This part carries the left end of a gantry's bridge along its runway. 60 a year.

Datum: runway centre line under the bridge's centre; x toward the machine's middle, y rearward, in mm.

- Below: two size 35 guide blocks at x = -20, y = -223 and 200, each with four M8 on 50 × 50.
- Above: the bridge's foot, 240 × 200, centred at x = 160, y = 0. Six M12 from below, 90 apart in x and 140 in y; two 8 mm dowels at x = 112 and 208.
- Pinion drive on top, axis x = 110, y = 190; a 96 mm opening, and four M8 at 156 in x and 90 in y.
- Round the drive: a jack block on top, two M6 at x = 214, y = 145 and 235; below, a felt oiler, one M8 at x = 97, y = 130, and a pinion guard, two M5 at x = 166, y = 137.5 and 197.5.
- Oil distributor below, two M5 at x = 160, y = -29 and 29.
- Two absorber mounts below, at x = -70, y = -110 and 90, each with four M10 at 26 in x and 40 in y; the absorbers' axis lies 42 under the plate.
- Two M12 × 1 sensors at x = 32, y = -262 and -162.
- Way covers screw to both ends, each with four M5 at x = ±17 and ±51, 9 under the top.
- Load: 5 kN down, at about y = -135 with the loaded carriage at this end; 12 kN along y at an end stop.

Everything but the way covers meets this part on two parallel levels, so it is one flat plate. Ground S235, 20 mm thick, gives both faces without milling. The outline is laser-cut, threads are tapped in a jig, and the holes that locate are then made on the mill.

Over the guide blocks the plate is 210 mm wide and runs from y = -280 to 270. A wing reaches x = 290 from y = -110 rearward, to carry the bridge's foot and the drive.

The load passes from the foot's edge out to the blocks. The ram hangs 250 mm ahead of the bridge, so the front block takes 5 kN × 335 / 423 = 3.96 kN. At the front, where only the 210 mm strip is left, bending gives 3.96 kN × 113 mm / 14,000 mm³ = 32 MPa.

The end stops bend this strip more. With the ram down and loaded, the moving weight lies up to about 300 mm under the absorbers, which loads the blocks with a further 12 kN × 300 / 423 = 8.51 kN, one up and one down. At the front stop the plate lifts at the front block with 8.51 kN − 3.96 kN = 4.55 kN, and the absorber pushes 52 mm under the plate's middle. That gives (4.55 kN × 113 mm + 12 kN × 52 mm) / 14,000 mm³ = 81 MPa. At the rear stop the plate presses on the front block with 8.51 kN + 3.96 kN = 12.47 kN, and 12.47 kN × 113 mm / 14,000 mm³ = 101 MPa is the most that the strip sees; S235 of this thickness yields at 225 MPa.

M8 and M10 heads are sunk into the top. The bridge's M12 screws pass through from below. Dowel holes are 14 mm deep and blind, so the pins cannot drop out. The 20 mm edges also leave room for the covers' M5 threads.

CAD program (build123d, mm):

```python
"""Saddle left. x and y run as in the brief; z = 0 is the plate's top face, and z points up."""

from math import pi
from types import SimpleNamespace as Sizes
from build123d import *

SPAN = 3800
COLUMN_TOP = 2120
HEAD_T = 18
SOLE_T = 12
GUIDE_35 = Sizes(w=34, h=29, waist=25, pitch=80, screw=8, sink=12, top=55, gap=7.5, block_w=70, block_l=112.4, steel_l=80, bolts=(50, 50), thread=8, deep=12, port=39)
RAIL_SEAT = 15
TOOTH_PITCH = 20 / 3
PINION_TEETH = 30
PINION_R = PINION_TEETH * TOOTH_PITCH / 2 / pi
OILER_TEETH = 18
OILER_OFFSET = 60
OILER_R = OILER_TEETH * TOOTH_PITCH / 2 / pi
SENSOR_D = 12
OIL_BLOCK_L = 70
OIL_BLOCK_H = 18
MOUNT_L = 60
MOUNT_BOLTS = (40, 26)
DRIVE_L = 180
DRIVE_BOLTS = (90, 156)
DRIVE_HOLE = 96
JACK_W = 16
JACK_H = 16
JACK_BOLTS = 90
JACK_GAP = 6
COVER_T = 2
COVER_SPOT, COVER_FLANGE, COVER_BOLTS = (22.5, -42), 24, 60
RUNWAY_W = 200
RUNWAY_H = 120
RUNWAY_BOTTOM = COLUMN_TOP + HEAD_T + SOLE_T
RUNWAY_TOP = RUNWAY_BOTTOM + RUNWAY_H
X_RAIL_X = 20
X_RACK_X = -78
X_STOP_X, X_FLAG_X = 70, -32
X_BELLOWS = Sizes(width=210, gap=3, height=72, pleat=18, folds=110, tab=90, screws=(-51, -17, 17, 51), screw_z=81)
TRAY_W = 144
TRAY_T = 2
X_TRAY_Z = -92
BRIDGE_Y = -170
SADDLE_T, SADDLE_HALF, SADDLE_ENDS, SADDLE_WING_X, SADDLE_WING_Y = 20, 105, (-280, 270), {-1: -290, 1: -240}, -110
SADDLE_TONGUE_X = 245
SADDLE_TONGUE_Y = 190
RISER_BOLTS = 60
SADDLE_TOP = RUNWAY_TOP + RAIL_SEAT + GUIDE_35.top + SADDLE_T
X_BLOCK_Y, X_DRIVE_Y, X_SENSOR_Y, X_ABSORBER_Y = (-223, 200), 190, (-262, -232, -162), (-140, 120)  # sensors: reference, front limit, rear limit
BRIDGE_FOOT_X = {-1: -160, 1: -60}
BRIDGE_BOLTS = (90, 140)
BRIDGE_DOWELS = 96
X_OIL_X = -160
X_CHAIN = Sizes(w=106, h=50, r=110, pitch=67, fixed=740, moving=1000, ear_side=-1, lines=("Z", "Y", "air", "bus", "X left", "X right", "earth"))
X_LOOP_Y = 1060
EAR_L = 30
PITCH = {4: 0.7, 5: 0.8, 6: 1, 8: 1.25, 10: 1.5, 12: 1.75, 16: 2}
TAP_DRILL = {4: 3.3, 5: 4.2, 6: 5, 8: 6.8, 10: 8.5, 12: 10.2, 16: 14}
CLEARANCE = {4: 4.5, 5: 5.5, 6: 6.6, 8: 9, 10: 11, 12: 13.5, 16: 17.5}
COUNTERBORE = {5: (9.5, 5.5), 6: (11, 7), 8: (14, 9), 10: (18, 11)}
DOWEL_D = 8
DOWEL_HOLE = 14
UP, DOWN, RIGHT, LEFT, BACK, FRONT = (0, 0, 1), (0, 0, -1), (1, 0, 0), (-1, 0, 0), (0, 1, 0), (0, -1, 0)
HIGH = (Align.CENTER, Align.CENTER, Align.MAX)
SIDES = (-1, 1)


def frame(origin, z=UP, x=None):
    return Location(Plane(origin, x_dir=x or (BACK if abs(z[0]) == 1 else RIGHT), z_dir=z))


def facing(way, points):
    return [frame(point, way) for point in points]


def grid(dx, dy, z=0, way=UP):
    return facing(way, [(i * dx / 2, j * dy / 2, z) for i in SIDES for j in SIDES])


def each(parents, places):
    return [parent * place for parent in parents for place in places]


def raised(places, by):
    return [place * Pos(0, 0, by) for place in places]


def turned(places):
    return [place * Rot(180, 0, 0) for place in places]


def between(x, y, radius=0, mode=Mode.ADD):
    """A rectangle of the open sketch, from x[0] to x[1] and from y[0] to y[1]."""
    with Locations((sum(x) / 2, sum(y) / 2)):
        if radius:
            RectangleRounded(abs(x[1] - x[0]), abs(y[1] - y[0]), radius, mode=mode)
        else:
            Rectangle(abs(x[1] - x[0]), abs(y[1] - y[0]), mode=mode)


def about(size):
    return -size / 2, size / 2


def bore(places, d, depth):
    with Locations(*places):
        Cylinder(d / 2, depth, align=HIGH, mode=Mode.SUBTRACT)


def blind_tap(places, size, depth):
    bore(places, size, depth)
    bore(places, TAP_DRILL[size], depth + 3 * PITCH[size])


def counterbore(places, size, thickness):
    bore(places, CLEARANCE[size], thickness)
    bore(places, *COUNTERBORE[size])


def spots(points, z=0):
    return facing(UP, [(x, y, z) for x, y in points])


MOUNT_SCREWS = each([Pos(-MOUNT_L / 2, 0, 0)], grid(*MOUNT_BOLTS))


def block_holes(guide, z=0):
    return grid(*guide.bolts, guide.top + z)


JACK_BLOCK = Pos(0, -DRIVE_L / 2 - JACK_GAP - JACK_W / 2, 0)
JACK_BLOCK_SCREWS = spots([(-JACK_BOLTS / 2, 0), (JACK_BOLTS / 2, 0)], JACK_H)


def oiler_seat(hand, thickness):
    return frame((hand * OILER_OFFSET, PINION_R - OILER_R, -thickness))


COVER_SCREWS = facing(DOWN, [(i * COVER_BOLTS / 2, -COVER_FLANGE / 2 - COVER_T, -COVER_T) for i in SIDES])


def drive_holes(drive, hand, thickness, bolts=DRIVE_BOLTS, jack=True):
    """What the plate under a drive needs: a way for the pinion, and threads for the drive plate, the oiler and the jack block."""
    bore([drive], DRIVE_HOLE, thickness)
    bore(each([drive], [*grid(*bolts), oiler_seat(hand, 0)]), 8, thickness)
    if jack:
        bore(raised(each([drive * JACK_BLOCK], JACK_BLOCK_SCREWS), -JACK_H), 6, thickness)


X_LOOP = frame(((SPAN + RUNWAY_W + TRAY_W) / 2, X_LOOP_Y, RUNWAY_TOP + X_TRAY_Z + TRAY_T + X_CHAIN.h / 2 + X_CHAIN.r), LEFT, FRONT)
FOOT_BOLTS = facing(DOWN, [(k * BRIDGE_BOLTS[0], j * BRIDGE_BOLTS[1] / 2, 0) for k in (-1, 0, 1) for j in SIDES])
FOOT_DOWELS = facing(DOWN, [(i * BRIDGE_DOWELS / 2, 0, 0) for i in SIDES])
OIL_BLOCK_SCREWS = spots([(i * (OIL_BLOCK_L / 2 - 6), 0) for i in SIDES], OIL_BLOCK_H)
RISER_H = X_LOOP.position.Z + X_CHAIN.r - X_CHAIN.h / 2 - SADDLE_TOP
RISER = Pos(X_LOOP.position.X - SPAN / 2, X_LOOP_Y - X_CHAIN.moving + EAR_L / 2 - BRIDGE_Y, 0)
RISER_SCREWS = spots([(i * RISER_BOLTS / 2, 0) for i in SIDES], RISER_H)


def x_blocks(side):
    """The oil ports of two blocks on a rail face each other."""
    return [frame((side * X_RAIL_X, y, -SADDLE_T - GUIDE_35.top), UP, (0, -way, 0)) for y, way in zip(X_BLOCK_Y, SIDES)]


def x_drive(side):
    return frame((side * (X_RACK_X - PINION_R), X_DRIVE_Y, 0), UP, (0, -side, 0))


def x_guard(side):
    return x_drive(side) * Pos(side * COVER_SPOT[0], COVER_SPOT[1], -SADDLE_T)


def x_mounts(side):
    return [frame((side * X_STOP_X, y, -SADDLE_T), UP, (0, way, 0)) for y, way in zip(X_ABSORBER_Y, SIDES)]


def x_sensors(side):
    """Each saddle has a reference sensor; the right one carries the front limit switch, and the left one the rear."""
    reference, front, rear = X_SENSOR_Y
    return spots([(side * X_FLAG_X, y) for y in (reference, front if side > 0 else rear)])


def bridge_foot(side):
    return Pos(side * BRIDGE_FOOT_X[side], 0, 0)


def x_oil_block(side):
    return frame((side * X_OIL_X, 0, -SADDLE_T), DOWN, (0, side, 0))


side = -1

front, rear = SADDLE_ENDS
with BuildPart() as saddle:
    with BuildSketch() as outline:
        between(about(2 * SADDLE_HALF), SADDLE_ENDS)
        between((0, side * SADDLE_WING_X[side]), (SADDLE_WING_Y, rear))
        if side > 0:
            between((0, SADDLE_TONGUE_X), (SADDLE_TONGUE_Y, rear))
        fillet(outline.vertices(), 12)
    extrude(amount=-SADDLE_T)
    counterbore(each(x_blocks(side), block_holes(GUIDE_35, SADDLE_T)), 8, SADDLE_T)
    counterbore(raised(each(x_mounts(side), MOUNT_SCREWS), SADDLE_T), 10, SADDLE_T)
    drive_holes(x_drive(side), side, SADDLE_T)
    bore(each([x_guard(side)], COVER_SCREWS), 5, COVER_T + SADDLE_T)
    bore(turned(each([bridge_foot(side)], FOOT_BOLTS)), CLEARANCE[12], SADDLE_T)
    bore(turned(each([bridge_foot(side)], FOOT_DOWELS)), DOWEL_D, DOWEL_HOLE)
    bore(x_sensors(side), SENSOR_D, SADDLE_T)  # M12 x 1
    bore(each([x_oil_block(side)], OIL_BLOCK_SCREWS), 5, OIL_BLOCK_H + SADDLE_T)
    for y, way in zip(SADDLE_ENDS, (FRONT, BACK)):
        blind_tap(facing(way, [(x, y, RUNWAY_TOP + X_BELLOWS.screw_z - SADDLE_TOP) for x in X_BELLOWS.screws]), 5, 10)
    if side > 0:
        bore(each([RISER], RISER_SCREWS), 6, RISER_H + SADDLE_T)

result = saddle.part
```
